Where a tool changer's shaft leaves the gearbox, a flanged housing must guide it and keep oil in and coolant out. The shaft is 49.96 mm, turns, and slides 115 mm.

Depths are from the gearbox's nose face, outward positive. The nose has an 84 mm bore with a lead-in for a seal. The housing holds a bush, 62 mm outside, from -28 to 4 mm, then a U-cup and an outer wiper, each 50 × 60 × 7 mm. The side load is about 400 N.

The outer face has a second duty. Two spring-loaded pins, 7 mm in diameter, 50.7 mm from the axis, rest on it at 22 mm. They slide over it from 22° to 82° and from 202° to 262°, measured about the shaft from the gearbox's +x in the direction of swing, which is clockwise as seen on the outer face. They must meet no hole or edge there.

Fixing holes in the nose may go wherever suits you on a 104 mm circle. Build rate is 300 a year.

Bush seat and spigot must share one axis, so the housing is turned from C45 with these two in one chucking.

The spigot is 83.92 mm with a groove for a 3 mm O-ring. The bore is 62 mm for the bush, then 60 mm for the U-cup over 8 mm. A land of 50.5 mm bore, 3 mm thick, separates the U-cup from the wiper, so each has its own stop.

The flange is 124 mm across and 22 mm thick, which puts its face where the pins need it. They reach out to 54.2 mm radius, well inside the edge.

The screws lie on nearly the same radius as the pins, so their angles matter. Four M6 holes at 7°, 97°, 187° and 277° stand 15° outside both ends of each pin's path. That is about 13 mm between centres, against 9 mm for the pin's radius plus the 11 mm counterbore's. The heads sink into the counterbores.

The model, in build123d:

```python
"""Front guide. The nose's face is at z = 378, and +z points outward."""

import math
from build123d import *

NOSE_Y = 378
SLIP = 0.08
GUIDE_D, GUIDE_Y, GUIDE_SPIGOT, GUIDE_SCREW_R, GUIDE_SCREWS = 124, 400, 84, 52, range(7, 360, 90)
BUSH_D, BUSH_Y, SHAFT_SEAL = 62, (350, 382), (49.96, 60, 7)  # U-cup and wiper have the same sizes
SHAFT_D = 50


def seal_groove(d, z):
    """Steps of the groove for a 3 mm O-ring that begins at z on a spigot of d."""
    return (d, z), (d - 4.8, z + 4)


GUIDE = ([BUSH_Y[0], *seal_groove(GUIDE_SPIGOT - SLIP, 366), (GUIDE_SPIGOT - SLIP, NOSE_Y), (GUIDE_D, GUIDE_Y, 1)],
         [BUSH_Y[0], (BUSH_D, BUSH_Y[1]), (SHAFT_SEAL[1], BUSH_Y[1] + SHAFT_SEAL[2] + 1), (SHAFT_D + 0.5, GUIDE_Y - SHAFT_SEAL[2]), (SHAFT_SEAL[1], GUIDE_Y)])  # a land backs the U-cup


def contour(steps, way=1):
    """(radius, z) along a stepped outside (way 1) or bore (way -1), its sharp corners chamfered."""
    points, z, steps = [], steps[0], steps[1:]
    for k, (d, end, *edge) in enumerate(steps):
        drops = [way * (d - steps[n][0]) / 2 if 0 <= n < len(steps) else 9 for n in (k - 1, k + 1)]
        first, last = [min(edge[0] if edge else 0.5, drop) if drop > 0.45 else 0 for drop in drops]
        points += [(d / 2 - way * first, z), (d / 2, z + first), (d / 2, end - last), (d / 2 - way * last, end)]
        z = end
    return [p for k, p in enumerate(points) if k == 0 or math.dist(p, points[k - 1]) > 1e-6]


def revolved(points):
    with BuildPart() as body:
        with BuildSketch(Plane.XZ):
            Polygon(*points, align=None)
        revolve(axis=Axis.Z)
    return body.part


def solid_of(points):
    return revolved([(0, points[0][1]), *points, (0, points[-1][1])])


def turned(outside, bore=None):
    return solid_of(contour(outside)) - solid_of(contour(bore, -1)) if bore else solid_of(contour(outside))


def drill(d, deep):
    """A hole from z = 0 downward at each current location."""
    Cylinder(d / 2, deep, align=(Align.CENTER, Align.CENTER, Align.MAX), mode=Mode.SUBTRACT)


def circle_of(r, angles, z, centre=(0, 0)):
    """Places on a bolt circle for screws that go in toward +z, which UNDER turns over here; the angles run from +x, clockwise as seen on the guide's outer face."""
    return [Pos(*centre) * Rot(0, 0, -a) * Pos(r, 0, z) * Rot(180, 0, 0) for a in angles]


UNDER = Rot(180, 0, 0)

with BuildPart() as guide:
    add(turned(*GUIDE))
    with Locations(*[p * UNDER for p in circle_of(GUIDE_SCREW_R, GUIDE_SCREWS, GUIDE_Y)]):
        drill(11, 7)
        drill(6.6, GUIDE_Y - NOSE_Y)

result = guide.part
```
